We need the lower nose cover of a camera drone, with the bay from which its gimbal hangs. Datum: ground under the craft's centre, nose −y, z up, mm.

- Top shell: seam at z 81, from y −132.5 to −41, 86 wide at most. Four 4 mm bosses end at z 74.5, at (±35,−108.5) and (±35,−74), for 2 mm screws from below.
- Gimbal bracket: 40.4 wide at y −102, top at z 85.6; a 14-wide spine falls to y −46.6. Its 8-wide hook rises at y −108 to −106 and rests, lip forward, at z 88.2.
- Satellite receiver: four grommets, 2 mm bore, at (±16,−98) and (±16,−79), from z 88.2.
- Nose bezel: two 15 mm eyes at x ±30, z 81, with their faces at y −124.5, joined by a curved band that dips below the seam outside x ±13.
- Arm barrels: 17 mm, at (±32,−55), underside z 71; they swing rearward.
- Belly: its rim meets this cover's underside at z 60, from y −57 rearward. Cables run down into it at y −42, within x ±15.

The gimbal weighs about 130 g; a hard landing makes that 6.4 N. Outdoor sun. Yearly need: 20,000.

Outside and bay are both visible and both open downward, so one mould half can form them together. I choose moulded PC-ABS, in a grade stabilised against sunlight, with 1.2 mm walls. The flanks have 1.5° draft and the bay's sides 4°.

The bay's roof has its underside at z 87, 1.4 mm above the bracket, and its top at z 88.2, where the hook rests. A window 8.6 mm wide and 4.3 mm long lets the hook rise; the bracket then moves forward so that the lip lies on the roof. The 6.4 N of a landing is small for it.

Each screw has a 1.5 mm seat above its head. Over it, a cup 0.8 mm deep takes the shell's boss and so locates the chin. Where the bay's flanks and the screw bosses meet the skin, the inside corners have a 0.6 mm radius. Four tapered posts, 2.2 mm at the root, grip the receiver's grommets. Pockets at the rear clear the arm barrels.

The model, in CadQuery:

```python
"""Chin."""

import math
import cadquery as cq

SIDES = (1, -1)
FAR = 200
WALL, DRAFT = 1.2, 1.5  # of the shells
ROOT_R = WALL / 2
SHUT_OFF = 3
NOSE_SEAM, FLANK_SEAM, HIP_SEAM = 81, 60, 38
CHIN_END, FLANK_END, SHELL_END = -41, 36, 74
BACK = [(-132.5, 4, 81.5, 83, 0.6, 0.1), (-131.5, 12, 81.5, 86.5, 0.6, 0.08), (-129, 19, 81.5, 90, 0.6, 0.06), (-125, 26.5, 81.5, 93, 0.56, 0.05),
        (-120.5, 34, 81.5, 95, 0.52, 0.05), (-116, 38.3, 81.5, 96, 0.54, 0.04), (-108, 40.8, 81.5, 97.2, 0.6, 0.04), (-96, 42.4, 81.5, 98.3, 0.64, 0.04),
        (-82, 43, 81.5, 99.3, 0.66, 0.04), (-68, 42.4, 81.5, 100.3, 0.68, 0.04), (-56, 41.5, 83, 101, 0.68, 0.04), (-49, 37, 87, 101.4, 0.62, 0.06),
        (-45, 32.3, 89.5, 101.6, 0.54, 0.08), (-41, 29.3, 90, 101.8, 0.48, 0.1), (-37, 28.9, 89.5, 101.9, 0.48, 0.1), (-24, 28.9, 88, 102.2, 0.5, 0.09),
        (-17, 28.9, 86, 108.3, 0.52, 0.06), (0, 28.9, 85, 108.6, 0.52, 0.06), (20, 28.9, 85, 108.4, 0.52, 0.06), (38, 28.7, 85, 108.2, 0.52, 0.06),
        (58, 27.7, 84, 107.8, 0.54, 0.06), (67, 27.2, 84, 107, 0.56, 0.06), (SHELL_END, 26.4, 84, 104.5, 0.56, 0.06)]
CHIN_DEPTHS = [(80.5, 79, 0.6), (80.5, 76, 0.6), (80.5, 72.5, 0.58), (80.5, 70, 0.5), (80.5, 68.5, 0.42), (80.2, 67.6, 0.38), (79, 66.6, 0.32), (77.5, 65.5, 0.3),
               (76, 64, 0.3), (73.5, 61.6, 0.29), (70, FLANK_SEAM, 0.27), (67, FLANK_SEAM, 0.19), (64.5, FLANK_SEAM, 0.11), (63.5, FLANK_SEAM, 0.07), (63.5, FLANK_SEAM, 0.07)]
CHIN = [(*row[:2], *depth, 0.002) for row, depth in zip(BACK, CHIN_DEPTHS)]
BAY_ROOF = 87
BAY = [(-120, 7, 68, 72, 0.6, 0.05), (-118, 15, 72, 80, 0.5, 0.03), (-113.5, 22.5, 76, 85.5, 0.4, 0.01), (-107, 28.5, 79, BAY_ROOF, 0.26, 0.002), (-98, 30, 80, BAY_ROOF, 0.22, 0.002),
       (-84, 29.5, 80, BAY_ROOF, 0.22, 0.002), (-76, 26.5, 80, BAY_ROOF, 0.25, 0.002), (-68, 21.5, 77, 84, 0.3, 0.01), (-58, 20.5, 68, 74.5, 0.3, 0.01), (-45, 21.5, 58, 63, 0.2, 0.01)]
BEZEL_TOP = 86.5
BEZEL_Y = -83.7
CLEAR = 2.2
BOSS_D = 4.2
CHIN_SCREWS, CHIN_SEAT = [(35, -108.5), (35, -74)], 73
SPIGOT = 0.8  # each boss stands that deep in its seat, and so locates its shell
EYE_X, EYE_Y, EYE_D = 30, -124.5, 15
GNSS_POSTS = [(16, -98), (16, -79)]
FRONT = dict(hinge=(32, -55), z=71, heading=-20, pocket=CHIN_END - 0.9, hand=-1)
BARREL_D = 17
GIMBAL_Y = -102
HOOK_Y = -6


def level(z):
    return cq.Workplane("XY", origin=(0, 0, z))


def across(y):
    """Sketch in x and z; it extrudes to -y."""
    return cq.Workplane("XZ", origin=(0, y, 0))


def polar(radius, degrees):
    return radius * math.cos(math.radians(degrees)), radius * math.sin(math.radians(degrees))


def slope(degrees):
    return math.tan(math.radians(degrees))


def pairs(*places):
    """Each place, and its twin on the craft's right."""
    return [(side * x, *rest) for x, *rest in places for side in SIDES]


def span(plane, u0, u1, v0, v1):
    return plane.center((u0 + u1) / 2, (v0 + v1) / 2).rect(abs(u1 - u0), abs(v1 - v0))


def cones(plane, d, length, places, draft=1.0):
    """Drafted bosses or cored holes, d across on the plane; a negative length runs against its normal."""
    far = d - 2 * abs(length) * slope(draft)
    ends = (d / 2, far / 2) if length > 0 else (far / 2, d / 2)
    cone = cq.Solid.makeCone(*ends, abs(length), cq.Vector(0, 0, min(length, 0)))
    return plane.pushPoints(places).eachpoint(lambda loc: cone.moved(loc), True)


def fair(rows):
    """A curve through the rows that never overshoots them: gives the row at any station."""
    stations = [row[0] for row in rows]
    rates = [[(v - u) / (b[0] - a[0]) for u, v in zip(a, b)] for a, b in zip(rows, rows[1:])]
    slopes = [rates[0], *([2 * p * q / (p + q) if p * q > 0 else 0 for p, q in zip(a, b)] for a, b in zip(rates, rates[1:])), rates[-1]]

    def row_at(s):
        s = min(max(s, stations[0]), stations[-1])
        k = min(sum(station <= s for station in stations), len(rows) - 1) - 1
        h = stations[k + 1] - stations[k]
        t = (s - stations[k]) / h
        return [(1 + 2 * t) * (1 - t) ** 2 * a + t * (1 - t) ** 2 * h * p + t * t * (3 - 2 * t) * b + t * t * (t - 1) * h * q
                for a, b, p, q in zip(rows[k], rows[k + 1], slopes[k], slopes[k + 1])]
    return row_at


def inset(rows, wall, side):
    """The row at any station of a hull that lies a wall further in; a negative wall lies further out."""
    row_at = fair(rows)
    ball = [(wall * math.sin(math.radians(a)), wall * math.cos(math.radians(a))) for a in range(-80, 81, 10)]
    least = min if wall > 0 else max

    def inner(s):
        _, low, high, shoulder, crest, corner, crown = row_at(s)
        near = [(row_at(s + shift), depth) for shift, depth in ball]
        top = side * least(side * row[4] - depth for row, depth in near)
        rise = max(side * (top - shoulder), 0.6 * side * (crest - shoulder))
        return s, -least(-row[1] - depth for row, depth in near), least(row[2] - depth for row, depth in near), top - side * rise, top, corner, crown
    return inner


def arch(row, seam, base, draft):
    """One section of a hull: a flat base, two drafted flanks, two corners and a crown."""
    s, low, high, shoulder, crest, corner, crown = row
    side = math.copysign(1, crest - shoulder)
    middle, rise = (low + high) / 2, abs(crest - shoulder)
    lean = min(slope(draft), 0.25 * (high - low) / rise)
    half = (high - low) / 2 - lean * side * (shoulder - seam)
    flat, drop = half * (1 - corner), rise * crown
    up, out = 0.56 * (rise - drop), 0.56 * (half - flat)
    fall = min(2 * drop / flat, 0.7 * (rise - drop) / out)
    foot = half + lean * abs(shoulder - base)
    bend = [(half, 0), (half - lean * up, up), (flat + out, rise - drop - fall * out), (flat, rise - drop)]
    runs = [[(foot, -abs(shoulder - base)), bend[0]], bend, [bend[3], (0, rise - drop + fall * flat), (-flat, rise - drop)],
            [(-u, v) for u, v in reversed(bend)], [(-half, 0), (-foot, -abs(shoulder - base))], [(-foot, -abs(shoulder - base)), (foot, -abs(shoulder - base))]]
    return cq.Wire.assembleEdges([cq.Edge.makeBezier([cq.Vector(middle + u, s, shoulder + side * v) for u, v in run]) for run in runs])


def hull(rows, seam, base, wall=0.0, start=None, end=None, draft=DRAFT, pitch=4.5):
    """A fair solid lofted through arches, from its base to its crest. With a wall it is the room inside; start and end are stations."""
    rows = [(row[0], -row[1], *row[1:]) for row in rows]
    side = math.copysign(1, rows[0][4] - rows[0][3])
    row_at = inset(rows, wall, side) if wall else fair(rows)
    start = rows[0][0] + wall if start is None else start
    end = rows[-1][0] - wall if end is None else end
    fine = [(s := start + (end - start) * k / 600, *row_at(s)[1:]) for k in range(601)]
    run = [0]
    for a, b in zip(fine, fine[1:]):
        run.append(run[-1] + math.hypot(b[0] - a[0], max(abs(b[i] - a[i]) for i in (1, 2, 4))))
    station_at = fair([(r, row[0]) for r, row in zip(run, fine)])
    count = max(round(run[-1] / pitch), 6)
    stations = [station_at(run[-1] * k / count)[1] for k in range(count + 1)]
    return cq.Workplane(obj=cq.Solid.makeLoft([arch((s, *row_at(s)[1:]), seam, base - side * wall, draft) for s in stations]))


def chin_skin(wall=0.0):
    return hull(CHIN, NOSE_SEAM, 84, wall, end=CHIN_END + 2 + wall, pitch=4)


def bay(wall=0.0):
    return hull(BAY, 62, 52, -wall, draft=4, pitch=4)


def under_seam():
    """Side view of all that lies below the top shell's rim."""
    return cq.Workplane("YZ").polyline([(-FAR, 0), (-FAR, NOSE_SEAM), (CHIN_END - 0.6, NOSE_SEAM), (CHIN_END + 0.6, FLANK_SEAM), (FLANK_END - 1, FLANK_SEAM),
                                        (FLANK_END + 1, HIP_SEAM), (FAR, HIP_SEAM), (FAR, 0)]).close()


def hinge_pocket(arm):
    """Plan of the room that barrel and neck sweep."""
    x, y = arm["hinge"]
    out, beside = polar(30, arm["heading"]), polar(BARREL_D / 2 + 0.3, arm["heading"] + 90 * arm["hand"])
    corner = (x + beside[0], y + beside[1])
    plan = [(x - 6, y), corner, (corner[0] + out[0], corner[1] + out[1]), (corner[0] + out[0], arm["pocket"]), (x - 6, arm["pocket"])]
    return cq.Sketch().polygon([*plan, plan[0]]).push([(x, y)]).circle(BARREL_D / 2 + 0.5).reset().clean()


def open_pockets(arm, z, deep):
    """From their floor or ceiling; their edges lean, so that they widen toward the seam"""
    return level(z).placeSketch(hinge_pocket(arm)).extrude(deep, taper=-SHUT_OFF).mirror("YZ", union=True)


def bezel_face(grow=0.0):
    """The band between the eyes, seen from the front."""
    half = [(EYE_X, BEZEL_TOP + 1.2 + grow), (18, BEZEL_TOP + grow)], [(13 - grow, NOSE_SEAM - grow), (23 - grow, 75 - grow), (EYE_X, 74 - grow)]
    left = lambda points: [(-x, z) for x, z in reversed(points)]
    return across(-112).polyline([*half[0], *left(half[0]), *left(half[1]), *half[1]]).close()


def bezel_opening():
    return (
        cq.Workplane("XY", origin=(0, BEZEL_Y, 70)).circle(55).circle(40).extrude(22)
        .intersect(bezel_face(0.05).extrude(30))
        .union(cones(across(EYE_Y + 10), EYE_D + 0.45, 20, pairs((EYE_X, NOSE_SEAM)), draft=1))
    )


def boss_seats(places, z):
    """Shallow cups, with a lead-in, for the feet of the bosses that stand on z."""
    return cones(level(z), BOSS_D - 0.1, SPIGOT + 0.1, places, draft=-8)


def make_chin():
    chin = (
        chin_skin()
        .cut(chin_skin(WALL))
        .intersect(under_seam().extrude(60, both=True))
        .cut(open_pockets({**FRONT, "pocket": CHIN_END + 3}, FRONT["z"] - 0.3, 14))
        .cut(bezel_opening())
    )
    inside = (
        bay(WALL)
        .union(cones(level(CHIN_SEAT + 1.5 + SPIGOT), 6.2, -17, pairs(*CHIN_SCREWS), draft=-1))
        .intersect(hull(CHIN, NOSE_SEAM, 95, WALL / 2, end=CHIN_END + 2, pitch=4))
    )
    own_edges = cq.Compound.makeCompound(chin.edges().vals() + inside.edges().vals())

    def is_root(edge):
        """A long edge where the inside meets the skin."""
        middle = edge.positionAt(0.5)
        return edge.Length() > 20 and abs(middle.x) > 20 and cq.Vertex.makeVertex(*middle.toTuple()).distance(own_edges) > 0.01

    chin = chin.union(inside)
    chin = chin.edges().filter(is_root).fillet(ROOT_R)  # along the bay's flanks and round the bosses
    chin = (
        chin.cut(bay())
        .cut(cones(level(CHIN_SEAT), 4.1, -14, pairs(*CHIN_SCREWS), draft=-1))
        .cut(level(CHIN_SEAT).pushPoints(pairs(*CHIN_SCREWS)).circle(CLEAR / 2).extrude(2))
        .cut(boss_seats(pairs(*CHIN_SCREWS), CHIN_SEAT + 1.5))
        .cut(span(level(55), -26.5, 26.5, BAY[-1][0] + WALL + 0.3, CHIN_END + 5).extrude(7))  # way for the cables
    )
    # window for the gimbal bracket's hook, and posts for the satellite receiver
    return (
        chin.cut(span(level(BAY_ROOF - 3), -4.3, 4.3, GIMBAL_Y + HOOK_Y - 0.3, GIMBAL_Y + HOOK_Y + 4).extrude(6))
        .union(cones(level(BAY_ROOF + 0.6), 2.2, 5.4, pairs(*GNSS_POSTS)))
    )


result = make_chin()
```
